- Guides a sprung slider that presses electrodes on the forearm, and ends its outward travel after 8 mm.
- Datum: the slider's foot when pushed right in; z points into the arm that carries it.
- Arm: a boss with its face at z 8.5, and an M3 x 0.5 threaded insert from there to z 12.5.
- Slider: bore of 4.0 mm above z 3. Below, a bonded ball stud continues it, bored 4.2 mm down to z 0 and 5.0 mm from there, with a drilled 118° step between.
- A floor under the stud lies at z −10.7.
- It goes in from below, through the stud, before that floor is fitted.
- A spring drives the slider against the stop with 11 N each time the orthosis is opened.
- Sweat; 2,000 a year.

Guide, stop and fastening lie on one axis, so one shoulder screw can do all three.

The shank is 3.9 mm in diameter and slides in the 4.0 mm bore. It ends in a shoulder that lands on the insert at z 8.5, so tightening can't change the travel. The head is 4.9 mm across and runs inside the stud's 5.0 mm bore. Its upper face has the slope of a drill point, so the step settles on it squarely when the slider is 8 mm out. The head is 1.6 mm high and ends at z −9.6, above the floor.

Behind the shoulder a relief of 2.3 mm diameter lets the thread run out. It is the weakest section: 11 N / 4.2 mm² is under 3 MPa. Tightening loads it far more: 0.3 N m pulls with about 0.3 / (0.2 × 0.003) = 500 N, which is 120 MPa, or some 165 MPa with the twist. Annealed 316 yields at about 205 MPa, so 0.3 N m is the limit. A 2 mm hexagon, 2 mm deep, takes the key from below. The thread gets thread locker, because the slider knocks the head at each opening and the floor then covers the hexagon.

Stainless 303 turns cleanly, but its sulphides let the salt in sweat pit it. The screw is turned from 316 instead, which cuts more slowly; at 2,000 a year that costs little. The thread is turned first, then the hexagon is drilled and broached.

The part in CadQuery (millimetres):

```python
"""Guide screw."""

import math
import cadquery as cq

CHAMFER = 0.3
NECK_TRAVEL = 8
HUB_H = 8.5
GUIDE_D = 4
GUIDE_PLAY = 0.1
GUIDE_HEAD_D = 5
GUIDE_HEAD_H = 1.6
GUIDE_THREAD = 3
GUIDE_THREAD_L = 4
GUIDE_RELIEF = 1
GUIDE_RELIEF_D = 2.3
GUIDE_HEX = 2


def drill_point(diameter):
    return diameter / 2 / math.tan(math.radians(59))


def guide_profile():
    """Half the section of the guide screw, from its head up; the head lands in the ball stud when the slider is right out."""
    head, shank, end = (GUIDE_HEAD_D - GUIDE_PLAY) / 2, (GUIDE_D - GUIDE_PLAY) / 2, HUB_H + GUIDE_THREAD_L
    return [(head, -NECK_TRAVEL - GUIDE_HEAD_H), (head, drill_point(GUIDE_PLAY) - NECK_TRAVEL), (shank, drill_point(GUIDE_HEAD_D - 2 * shank) - NECK_TRAVEL), (shank, HUB_H),
            (GUIDE_RELIEF_D / 2, HUB_H), (GUIDE_RELIEF_D / 2, HUB_H + GUIDE_RELIEF), (GUIDE_THREAD / 2, HUB_H + GUIDE_RELIEF), (GUIDE_THREAD / 2, end - CHAMFER), (GUIDE_THREAD / 2 - CHAMFER, end)]


def turned(profile):
    return (
        cq.Workplane("XZ")
        .polyline([(0, profile[0][1]), *profile, (0, profile[-1][1])])
        .close()
        .revolve(360, (0, 0, 0), (0, 1, 0))
    )


bottom = -NECK_TRAVEL - GUIDE_HEAD_H
hex_socket = (
    cq.Workplane("XY", origin=(0, 0, bottom))
    .transformed(rotate=(0, 0, 30))
    .polygon(6, GUIDE_HEX, circumscribed=True)
    .extrude(GUIDE_HEX)
)
drilling = turned([(GUIDE_HEX / 2 - 0.01, 0), (GUIDE_HEX / 2 - 0.01, 1), (0.05, 1 + drill_point(GUIDE_HEX))])
screw = (
    turned(guide_profile())
    .cut(hex_socket)
    .cut(drilling.translate((0, 0, bottom + GUIDE_HEX)))
)

result = screw
```
